A toy robot for babies wears a decorative front on its chest. It shows one large and four small gears that seem to mesh, guides the belly key and covers the voice board's lamps.

Datum: the key's axis on the chest's flat face; x right, y up, z outward.

- Chest: flat field 63 wide, from y −44 to +31, with an opening 39 × 40 in the middle. A notch 14.8 wide and 2.5 deep starts at y 29.9 and is open upward. Holes Ø5.3 at (±24.5, 0) run back to the board.
- Board: front at z −5.3, 1.6 thick, holes Ø2.7 at (±24.5, 0).
- Lamps: Ø5 at (±14.5, ±15), tips at z 3.3; flanges Ø5.8 end at z −4.3 and must be kept down.
- Key: head Ø10, shoulder Ø14.8 at z 3.8, skirt Ø15 behind it, 1.4 travel inward.
- A 50 N press reaches the board and pulls 25 N at each of its holes.
- 60,000 a year, wiped and chewed.

The panel has to hold the board as well as look like gears, so I mould it in ABS as one piece with everything on its back. The gears are fixed relief, 2.2 mm high. Their centres lie 20.9 mm apart and their tip radii add up to 22.5, so the teeth reach 1.6 mm into one another's gaps. They don't touch: about 0.4 mm stays open at the closest. The gaps are only 2.2 mm deep and nothing turns, so no finger can be caught.

Two Ø5 bosses pass through the chest's holes and stop 0.15 mm short of the board. Screws from behind then clamp the chest's face between panel and board, and nothing shows in front. A tab 14.3 wide sits in the notch and locates the top edge.

The key runs in a bore of 15.3 behind a hole of 10.4, so its shoulder cannot come out. Four tubes reach down to 0.15 mm above the lamps' flanges. The lamp holes widen from 5.2 to 6 at the face, which gives draft to the pins that form them. The wall is 1.6 mm, with a 2.4 mm radius round the front edge. Through the gears' teeth it is 3.8 mm thick, so their tops may sink a little.

The model, in CadQuery:

```python
"""Chest panel. The chest's flat face lies at z = 27; x, y and the way up are the brief's. The gears are fixed relief."""

from math import cos, radians, sin, tan
import cadquery as cq

SIDES = (-1, 1)
DRAFT = 0.6
PILOT_D = 2
BOSS_D = 5
TORSO_DEPTH = 27
NOTCH_W, NOTCH_DEPTH = 14.8, 2.5
PANEL_W, PANEL_LOW, PANEL_CROWN, PANEL_CROWN_R, PANEL_CORNER = 62, -29.7, 30.5, 145, 7
PANEL_H, PANEL_WALL, PANEL_EDGE, TAB_TOP = 3.2, 1.6, 2.4, 32.3
GEAR_H, BIG_GEAR, SMALL_GEAR = 2.2, (15, 13.4, 10.2), (9, 9.1, 5.9)  # teeth, tip radius, root radius
LAMPS = [(sx * 14.5, sy * 15) for sx in SIDES for sy in SIDES]
BOLTS, BOLT_D, GEAR_HUB_D, GEAR_HUB_H = [(sx * 24.4, y) for sx in SIDES for y in (20.8, -23.5)], 4, 17, 0.4
LAMP_FLANGE_T = 1
LAMP_HOLE, LAMP_TUBE_D, LAMP_POCKET_D = 5.2, 7.2, 9.8  # at the lamp's flange; the hole widens to 6 at the gear's face
BUTTON_D = 10
SKIRT_D = 15
BUTTON_PLAY = 0.4
BOARD_TOP = 21.7
BOARD_SCREWS = [(s * 24.5, 0) for s in SIDES]
PANEL_TOP = TORSO_DEPTH + PANEL_H
BUTTON_SEAT = PANEL_TOP + GEAR_H - PANEL_WALL
LAMP_SEAT = BOARD_TOP + LAMP_FLANGE_T + 0.15


def post(d, tip, root, at=(0, 0), angle=DRAFT):
    """A round boss or core pin of diameter d at z = tip, which widens toward z = root."""
    length = abs(root - tip)
    return cq.Workplane(
        obj=cq.Solid.makeCone(
            d / 2,
            d / 2 + length * tan(radians(angle)),
            length,
            cq.Vector(*at, tip),
            cq.Vector(0, 0, root - tip),
        )
    )


def pilot(at, mouth, floor):
    """A cored hole for a tapping screw, countersunk at its mouth."""
    down = 1 if floor > mouth else -1
    core = post(PILOT_D - 2 * (abs(floor - mouth) - 1) * tan(radians(DRAFT)), floor, mouth, at)
    return core.union(post(PILOT_D - 0.1, mouth + 0.4 * down, mouth, at, 42))


def panel_outline(inset=0):
    return (
        cq.Sketch()
        .push([(0, PANEL_LOW + inset + PANEL_W)])
        .rect(PANEL_W - 2 * inset, 2 * PANEL_W)
        .reset()
        .push([(0, PANEL_CROWN - PANEL_CROWN_R)])
        .circle(PANEL_CROWN_R - inset, mode="i")
        .reset()
        .vertices()
        .fillet(PANEL_CORNER - inset)
    )


def gear_outline(teeth, tip, root):
    points = []
    for k in range(teeth):
        a = radians(360 * k / teeth)
        for r, half in ((root, -1.55), (tip, -0.7), (tip, 0.7), (root, 1.55)):
            points.append((-half * cos(a) - r * sin(a), -half * sin(a) + r * cos(a)))
    return cq.Sketch().polygon(points + points[:1]).vertices().fillet(0.45)


roof, face = PANEL_TOP - PANEL_WALL, PANEL_TOP + GEAR_H

panel = (
    cq.Workplane("XY", origin=(0, 0, TORSO_DEPTH))
    .placeSketch(panel_outline())
    .extrude(PANEL_H, taper=4)
    .faces(">Z")
    .edges()
    .fillet(PANEL_EDGE)
)
cavity = (
    cq.Workplane("XY", origin=(0, 0, TORSO_DEPTH))
    .placeSketch(panel_outline(PANEL_WALL))
    .extrude(roof - TORSO_DEPTH, taper=20)
)
panel = panel.cut(cavity)

tab_low, tab_high = TORSO_DEPTH - NOTCH_DEPTH + 0.1, TORSO_DEPTH + 0.6
tab_growth = 2 * (tab_high - tab_low) * tan(radians(1))
tab = (
    cq.Workplane("XY", origin=(0, TAB_TOP - 1.15, tab_low))
    .rect(NOTCH_W - 0.5, 2.1)
    .workplane(offset=tab_high - tab_low)
    .rect(NOTCH_W - 0.5 + tab_growth, 2.1 + tab_growth)
    .loft(ruled=True)
)
panel = panel.union(tab)

top = cq.Workplane("XY", origin=(0, 0, PANEL_TOP))
panel = panel.union(top.placeSketch(gear_outline(*BIG_GEAR)).extrude(GEAR_H))
small_gear = top.placeSketch(gear_outline(*SMALL_GEAR)).extrude(GEAR_H)
for at in LAMPS:
    panel = panel.union(small_gear.translate((*at, 0)))
panel = panel.union(post(GEAR_HUB_D - 2, face + GEAR_HUB_H, face, angle=68))

bolt = top.transformed(rotate=(0, 0, 30)).polygon(6, BOLT_D).extrude(0.7, taper=15)
for at in BOLTS:
    panel = panel.union(bolt.translate((*at, 0)))

# Button guide, the tubes that hold the lamps' flanges down on the board, and board bosses
button_hole = (
    cq.Workplane("XY", origin=(0, 0, BOARD_TOP))
    .circle((BUTTON_D + BUTTON_PLAY) / 2)
    .extrude(face + 1 - BOARD_TOP)
)
panel = (
    panel.union(post(SKIRT_D + BUTTON_PLAY + 2.2, BOARD_TOP + 0.2, roof))
    .cut(post(SKIRT_D + BUTTON_PLAY - 0.1, BUTTON_SEAT, BOARD_TOP))
    .cut(button_hole)
)
for at in LAMPS:
    panel = (
        panel.cut(post(LAMP_POCKET_D, face - PANEL_WALL, roof, at, 3))
        .union(post(LAMP_TUBE_D, LAMP_SEAT, face - 1, at, 2))
        .cut(post(LAMP_HOLE, LAMP_SEAT, face, at, 2.4))
    )
for at in BOARD_SCREWS:
    panel = panel.union(post(BOSS_D, BOARD_TOP + 0.15, roof, at)).cut(pilot(at, BOARD_TOP + 0.15, roof + 0.5))

result = panel
```
